- Lets the fan's air out through the side of a robot vacuum and keeps fingers and toys away from the foam behind it.
- The air comes from a blower outlet of 19 x 19.5 mm; the grille shouldn't throttle it.
- Heights are from the grille's lower edge, widths from its middle.
- Behind it lies a foam pad, 40 mm wide, from 1 to 27 mm high, which a duct presses forward by 0.5 mm.
- In front, the shell's window is 42 mm wide and reaches from 0 to 24 mm.
- Its ends stand in two grooves, 48.4 mm apart and 2.3 mm wide at their foot, open at the top. A rib above stops it at 28.2 mm.
- Made 100,000 times a year.

The blower's outlet has 370 mm², so I want clearly more than that in the slots. Eight upright slots, 3.4 mm wide and 20.9 mm long, give 549 mm², one and a half times as much. They end 23.7 mm up, just inside the shell's window, and 18.5 mm from the middle, within the foam's width, so all air has to pass the foam.

Slots of 3.4 mm stop a finger. The bars between them are 1.4 mm wide, which still fills easily over 21 mm in ABS. They hold back a soft pad and whatever pokes in through the window: 20 N from a fingertip, shared by two bars held at both ends, bends them to 10 x 20.9 / 8 / 0.93 = 28 MPa, and ABS yields at about 40. But a toy's corner can push on one bar alone, which makes 56 MPa. And the strips above and below the slots, 4.3 and 2.8 mm high, carry the bars over the 42 mm between the grooves: there 20 N makes 20 x 42 / 4 / 4.73 = 44 MPa. So ABS is too weak here; the grille must be moulded in PC, which yields at about 60 and fills such bars too.

The plate is 48 x 28 x 2 mm and drops into the grooves without fasteners. All slots run straight through, so a plain two-part mould forms them, gated on the upper edge, clear of the rib and hidden in the robot.

The part in build123d (millimetres):

```python
"""Exhaust grille."""

from math import asin, atan2, cos, degrees, dist, radians, sin
from build123d import *

ADD = Mode.ADD
CUT = Mode.SUBTRACT
ASIDE = Mode.PRIVATE


def polar(r, angle, at=(0, 0)):
    return at[0] + r * cos(radians(angle)), at[1] + r * sin(radians(angle))


def heading(a, b):
    return degrees(atan2(b[1] - a[1], b[0] - a[0]))


THIN = 2.0
DRAFT = 1.0
SEAM = 24  # the grille's lower edge above the floor; PORT_TOP is its upper edge
PORT_HALF = 24
PORT_TOP = 52


def rect(x0, x1, y0, y1, r=0):
    with BuildSketch(mode=ASIDE) as sketch:
        with Locations(((x0 + x1) / 2, (y0 + y1) / 2)):
            RectangleRounded(abs(x1 - x0), abs(y1 - y0), r) if r else Rectangle(abs(x1 - x0), abs(y1 - y0))
    return sketch.sketch


def hull(circles, grow=0):
    """The belt line round circles (x, y, r) that are listed anticlockwise."""
    ring = [((x, y), r + grow) for x, y, r in circles]
    ways = [heading(a, b) - 90 + degrees(asin((ra - rb) / dist(a, b))) for (a, ra), (b, rb) in zip(ring, ring[1:] + ring[:1])]
    with BuildSketch(mode=ASIDE) as sketch:
        with BuildLine():
            for k, (at, r) in enumerate(ring):
                come, go, (to, reach) = ways[k - 1], ways[k], ring[(k + 1) % len(ring)]
                ThreePointArc(polar(r, come, at), polar(r, come + (go - come) % 360 / 2, at), polar(r, go, at))
                Line(polar(r, go, at), polar(reach, go, to))
        make_face()
    return sketch.sketch


def slab(sketch, z0, z1, draft=DRAFT, mode=ADD, on=Plane.XY):
    """Extrudes a sketch from height z0 to z1 of a plane; with draft it narrows toward z1."""
    way = on.z_dir * (1 if z1 > z0 else -1)
    faces = [on.offset(z0) * face for face in sketch.faces()]
    extrude([f if f.normal_at().dot(way) > 0 else -f for f in faces], abs(z1 - z0), taper=draft, mode=mode)


def port_plate():
    slab(rect(-PORT_HALF, PORT_HALF, 0, PORT_TOP - SEAM, 1), -THIN, 0, 0)


with BuildPart() as part:
    port_plate()
    for k in range(8):
        x = 4.8 * (k - 3.5)
        slab(hull([(x, 4.5, 1.7), (x, 22, 1.7)]), -THIN, 0, 0, CUT)

result = part.part
```
